- Takes about 4 W from an LED into the aluminium shell of a spotlight, and is the base for the parts round the LED.
- Datum: lamp axis, z = 0 on the shell's ledge.
- Shell: 48.2 mm bore, ledge 46.8 mm inside; M2.5 screws at x = ±19.4.
- Front: a 13.5 mm square LED on a 16 mm square insulating pad, at the centre.
- LED holder: two M2 screws at x = ±11.5 enter by 2.9 mm. Its two insulating sleeves, 4.4 mm in diameter and 3 mm long, pass through at y = ±11.5 with leads at mains potential.
- Back: an M3 earth screw at x = 10.5, y = −7 enters by 3.3 mm. The LED holder has a recess 0.7 mm deep for its tip.
- The earth lead ends on the M3 screw, and the part must earth the shell.
- Needed: 100,000 a year, indoor use.

A plain stamped disc is enough, because every neighbour bolts to a flat face. Aluminium 5052 conducts well, and left bare it earths the shell through its seat and the screws.

At 3 mm thick it matches the insulating sleeves, so no bare edge faces a lead. The thickness also gives the M3 earth screw six turns of thread and the M2 screws seven. Heat asks for less: from the LED to the rim, 4 W × ln(23.6 / 7.6) / (2π × 138 W/mK × 0.003 m) is a drop of only about 2 K.

The disc is 47.8 mm across, 0.2 mm a side inside the bore, and overlaps the ledge by 0.5 mm all round.

The holes are 2.9 mm for the shell's screws and 4.6 mm for the sleeves, with M2 and M3 threads for the rest. All lie outside the pad, so the LED has solid metal behind it.

The part in FreeCAD (millimetres):

```python
"""Heat spreader."""

import FreeCAD as App
import Part
from FreeCAD import Vector

PLAY = 0.2  # by which the sleeves' holes are wider than the sleeves
CLEAR = {2: 2.4, 2.5: 2.9, 3: 3.2}  # holes for screws
SPREADER_D, SPREADER_T, SPREADER_R = 47.8, 3, 19.4
SPREADER_SCREWS = [(-SPREADER_R, 0), (SPREADER_R, 0)]
STUD_AT = (10.5, -7)  # M3 earth screw, in the spreader's back
HOLDER_SCREWS, SLEEVES = [(-11.5, 0), (11.5, 0)], [(0, -11.5), (0, 11.5)]  # M2
SLEEVE_D = 4.4

spreader = Part.makeCylinder(SPREADER_D / 2, SPREADER_T)
for places, d in ((SPREADER_SCREWS, CLEAR[2.5]), (SLEEVES, SLEEVE_D + PLAY), (HOLDER_SCREWS, 2), ([STUD_AT], 3)):
    holes = [Part.makeCylinder(d / 2, SPREADER_T, Vector(x, y, 0)) for x, y in places]
    spreader = spreader.cut(holes)

result = spreader
Part.show(result)
```
